A drone's plastic hopper rests on two frame rails, and a bracket on each rail must keep it from tipping or lifting, yet release it by hand. Measured outward from the hopper's flat side and up from the rail's top, the rail's top runs from 10 mm inside that side to 15 mm outside it, with screws of 3.5 mm at 10.5 mm out, 60 mm apart. Two M4 rivet nuts sit in the hopper 25 mm up and 68 mm apart, their heads 1 mm proud. From 56 mm up the hopper widens, to 39 mm further out at 79 mm up. The hopper is rotomoulded, so its width varies by a millimetre or so. A jolt can put 105 N on one bracket, outdoors among fertiliser dust. Production takes 600 a year.

Hand release means thumb screws through an upright web into the rivet nuts, so the part becomes a channel: foot on the rail, web against the nuts' heads, lip on top. It is 88 mm long and 53 mm high, laser-cut from 2 mm 5052-H32 and bent twice, which needs no special tool. That alloy bends well and resists corrosion.

- The 105 N jolt, 25 mm up, bends the foot where its slots leave 80 mm: 2,625 N mm / 54 mm³ = 49 MPa, about a quarter of yield.
- The foot's holes are slots, 6 × 3.8 mm, so the bracket moves about 1 mm either way to meet the hopper as moulded.
- Two 9 mm holes in the lip let a screwdriver reach the foot's screws while the hopper is off; once on, it overhangs them. So these screws are first only nipped up, the thumb screws draw the brackets to the hopper, and the foot's screws are tightened when it has been lifted off again.
- The channel is open outward, so fingers reach the thumb screws.
- The lip also has a 10 mm notch in its middle.

The part in CadQuery (millimetres):

```python
"""Hopper mount. A channel on the rail that two thumb screws hold the hopper's waist to; its slots suit it to the moulding. x runs out from the rivet nuts' heads, 1 mm outside the hopper's flat side, and z up from the rail's top."""

import cadquery as cq

REAR_Z = 403
SOCKET_HIGH = 30
REAR_TOP = REAR_Z + SOCKET_HIGH
HOPPER = [(142, 66, -66, 66, 58), (160, 78, -75, 75, 30), (411, 78, -75, 75, 30), (REAR_TOP, 97, -72, 76, 27), (REAR_TOP + 0.2, 108, -72, 76, 26), (489, 108, -70, 104, 26), (512, 147, -70, 115.5, 26),
          (651, 147, -70, 181, 26), (680, 145, -69, 178, 27), (695, 133.5, -63.5, 163.5, 28.5), (730, 133.5, -63.5, 163.5, 28.5)]
HOPPER_HOLE = 4.5
MOUNT_LONG = 88
MOUNT_TOP = 486
MOUNT_LIP = 27
MOUNT_T = 2
MOUNT_SCREW_Z = 458
MOUNT_FOOT_SCREWS = (-30, 30)
MOUNT_WALL_SCREWS = (-34, 34)
MOUNT_FOOT_X = 118.5
MOUNT_SLOT = 2.2
RIVET_NUT_HEAD = 1
MOUNT_X = HOPPER[4][1] + RIVET_NUT_HEAD

MOUNT_FOOT, MOUNT_HIGH, MOUNT_BEND, MOUNT_NOTCH, MOUNT_NOTCH_AT, MOUNT_FOOT_AT = 15, MOUNT_TOP - REAR_TOP, 2, 10, 9, MOUNT_FOOT_X - MOUNT_X


def block(x, z, long, wide, high):
    return cq.Workplane(origin=(x, 0, z)).box(long, wide, high, centered=(False, True, False))


channel = block(0, 0, MOUNT_LIP, MOUNT_LONG, MOUNT_HIGH).edges("|Y and <X").fillet(MOUNT_BEND + MOUNT_T)
inside = block(MOUNT_T, MOUNT_T, MOUNT_LIP, MOUNT_LONG, MOUNT_HIGH - 2 * MOUNT_T).edges("|Y and <X").fillet(MOUNT_BEND)

foot_slots = (
    cq.Workplane()
    .pushPoints([(MOUNT_FOOT_AT, y) for y in MOUNT_FOOT_SCREWS])
    .slot2D(MOUNT_SLOT + 3.8, 3.8)
    .extrude(MOUNT_T)
)
driver_holes = (
    cq.Workplane(origin=(0, 0, 20))
    .pushPoints([(MOUNT_FOOT_AT + 2.5, y) for y in MOUNT_FOOT_SCREWS])
    .circle(9 / 2)
    .extrude(40)
)
wall_holes = (
    cq.Workplane("YZ", origin=(-1, 0, 0))
    .pushPoints([(y, MOUNT_SCREW_Z - REAR_TOP) for y in MOUNT_WALL_SCREWS])
    .circle(HOPPER_HOLE / 2)
    .extrude(5)
)

result = (
    channel.cut(inside)
    .cut(block(MOUNT_FOOT, -1, 45, 120, 11))
    .cut(block(MOUNT_NOTCH_AT, 20, 51, MOUNT_NOTCH, 40))
    .cut(foot_slots)
    .cut(driver_holes)
    .cut(wall_holes)
)
```
